Spatter and grinding dust must be kept off the profile rails of a welding robot's track. Three covers in a row close each side of the 6 m bed, so 1,800 are needed a year.

Each is fixed to the outer face of a beam, which has M6 threads 190 mm above the floor, at ±300 and ±900 mm from the cover's middle. The next cover's middle is 2,000 mm on. The top of the rail is 267 mm above the floor, and the rail lies from 46 to 74 mm inside the beam's outer face. A carriage deck runs past at 1 m/s: its edge is 10 mm inside the beam's outer face, and it reaches from 282 to 307 mm above the floor. Flat parts on it rise up to 15 mm, and whatever is taller begins 54 mm inside that face. Hoses cross above 405 mm. The cover must roof the gap beside the deck without touching anything. It carries no load but its own weight and a stray boot.

A flat strip would close the side but leave the 10 mm gap beside the deck open from above. One bend gives a wall and a roof from a single blank of 2 mm DC01, laser-cut and folded.

The wall runs from 170 to 370 mm above the floor. The lip on top is 82 mm wide, and reaches 80 mm inside the beam's face. A lip that ended at 48 mm would stay beside all the taller things on the deck, but wherever the deck isn't overhead, it would leave all but the outer 2 mm of the rail's 28 mm open to what falls from above. This one covers the whole rail and 6 mm more.

It has room because the taller things leave a slot above the rail. The screws of the rail drive end 334 mm above the floor, and the wire spool, which hangs out over the rail, begins at 387 mm. The lip passes 34 mm over the screws and 17 mm under the spool, and its edge stays 10 mm clear of the welder's cooler. Above the deck itself, 61 mm of air is left. The price is that the cover beside the drive must come off before those screws can be turned to set the pinion's backlash.

The lip also stiffens the free upper edge, which has no screws. If a stray boot presses on its edge with 200 N, spread over 400 mm of its length, it gives about 5 mm.

The cover doesn't keep the rail clean by itself. The lip is 101 mm above the rail, and spatter that flies in at a slant from the middle of the track can still pass under its edge. Before the track is built, the first and last guide carriages on each rail must therefore get size 30 steel scrapers on their outer ends, to push such spatter off before it reaches their seals. The carriages still lack them, and the guides' designer is asked to add them.

The sheet is 1,998 mm long, so neighbours have a 2 mm gap. Four 6.6 mm holes lie 20 mm above the lower edge. The edges are brushed round, since people reach over them, and the piece is painted.

CAD program (FreeCAD, mm):

```python
"""Guard, lying on its outer face: x runs up the wall from the lower edge, which is 170 mm above the floor, y along the bed from the cover's middle,
and z toward the track. The beam's outer face is at z = 2."""

import math
import FreeCAD as App
import Part
from FreeCAD import Vector

CLEAR = {3: 3.4, 4: 4.5, 5: 5.5, 6: 6.6, 8: 9, 10: 11, 12: 13.5, 16: 17.5}


def row(first, last, count):
    return [first + (last - first) * k / (count - 1) for k in range(count)]


def k_factor(thickness, radius):
    return 0.38 if radius <= thickness else 0.43


def allowance(thickness, angle, radius):
    return math.radians(angle) * (radius + k_factor(thickness, radius) * thickness)


GUARD_L, GUARD_LOW, GUARD_TOP, GUARD_LIP, GUARD_SCREWS = 1998, 170, 370, 80, row(-900, 900, 4)  # the lip roofs the rail, and passes under the wire spool
thickness, radius, corner = 2, 2, 3

half = allowance(thickness, 90, radius) / 2
outer = radius + thickness
width = GUARD_TOP - GUARD_LOW
start = width - outer  # where the bend begins
top = outer + GUARD_LIP - half  # the lip's length is measured from the bend's middle in the flat


def at(x, z):
    return Vector(x, -GUARD_L / 2, z)


def on_bend(r):
    """The middle of the bend's arc of radius r."""
    return at(start + r * math.sqrt(0.5), outer - r * math.sqrt(0.5))


profile = Part.Wire([
    Part.LineSegment(at(0, 0), at(start, 0)).toShape(),
    Part.Arc(at(start, 0), on_bend(outer), at(width, outer)).toShape(),
    Part.LineSegment(at(width, outer), at(width, top)).toShape(),
    Part.LineSegment(at(width, top), at(width - thickness, top)).toShape(),
    Part.LineSegment(at(width - thickness, top), at(width - thickness, outer)).toShape(),
    Part.Arc(at(width - thickness, outer), on_bend(radius), at(start, thickness)).toShape(),
    Part.LineSegment(at(start, thickness), at(0, thickness)).toShape(),
    Part.LineSegment(at(0, thickness), at(0, 0)).toShape(),
])
piece = Part.Face(profile).extrude(Vector(0, GUARD_L, 0))

# the sheet's four corners: the short edges at both ends
corners = [e for e in piece.Edges
           if abs(abs(e.CenterOfMass.y) - GUARD_L / 2) < 1e-4 and abs(e.Length - thickness) < 1e-4]
piece = piece.makeFillet(corner, corners)

holes = [Part.makeCylinder(CLEAR[6] / 2, thickness + 2, Vector(20, y, -1)) for y in GUARD_SCREWS]
result = piece.cut(holes)
Part.show(result)
```
